The short-circuit magnet of a circuit breaker needs a part that leads the flux round the outside of its coil, from a fixed core at the top to a 5.4 mm plunger below. Datums are the plunger's axis and the level on which the core's head rests: the core's shank is 6 mm thick and must be held firmly, the coil is 14 mm across and fills 3.7 to 19.7 mm down, and a bobbin tube of 7.8 mm comes up through it, its collar bearing from below at 22.4 mm. At 1,000 A the coil gives a peak of 2,830 ampere-turns over a 4.2 mm gap; case walls stand 11 mm to one side of the axis and 12 to the other, a rib 6.4 mm in front, and 400,000 are wanted a year.

A U of mild steel strip closes the magnetic path on one side, and the coil slides in between its legs. At 2,830 ampere-turns the gap carries about 0.85 T over the plunger's 22.9 mm². In the back of the U, 12 x 1.5 mm, that becomes 0.85 x 22.9 / 18 = 1.1 T, still below saturation.

The legs are 19.4 mm apart inside, which leaves the 16 mm coil clear of both. They run on past the axis until the part measures 22.9 mm across, so it sits between the two case walls with 0.1 mm of play.

The upper hole is 5.98 mm, a press fit for the core. The lower one is 7.9 mm and lets the bobbin tube through, which keeps the plunger central and off the steel. Both holes end more than 4 mm from the bends, so they stay round when the strip is folded.

Piercing, blanking and bending in one progressive die suit the volume. Zinc plating follows.

The part in CadQuery (millimetres):

```python
"""Yoke. Y points up along the plunger's axis, and the core's head rests at Y = 40.7."""

import cadquery as cq

PITCH = 27
FLOOR = 2
KNURL_PRESS = 0.02
COIL_Z = 13
YOKE_LOW, YOKE_TOP, YOKE_T, YOKE_W = 18.3, 40.7, 1.5, 12
BOBBIN_D = 7.8
CORE_D = 6

YOKE_BACK, YOKE_END = FLOOR - COIL_Z, PITCH - FLOOR - 0.1 - COIL_Z
YOKE_R = 0.8  # inside the bends
YOKE_HOLES = (CORE_D - KNURL_PRESS, BOBBIN_D + 0.1)


def block(x0, y0, x1, y1, r):
    """A block as wide as the yoke, its two back corners rounded."""
    return (
        cq.Workplane("XY", origin=(x0, y0, 0))
        .box(x1 - x0, y1 - y0, YOKE_W, centered=(False, False, True))
        .edges("|Z and <X")
        .fillet(r)
    )


yoke = block(YOKE_BACK, YOKE_LOW, YOKE_END, YOKE_TOP, YOKE_R + YOKE_T).cut(
    block(YOKE_BACK + YOKE_T, YOKE_LOW + YOKE_T, YOKE_END, YOKE_TOP - YOKE_T, YOKE_R)
)

for y, d in zip((YOKE_TOP, YOKE_LOW), YOKE_HOLES):
    yoke = yoke.cut(
        cq.Workplane("XZ", origin=(0, y, 0)).circle(d / 2).extrude(YOKE_T, both=True)
    )

result = yoke
```
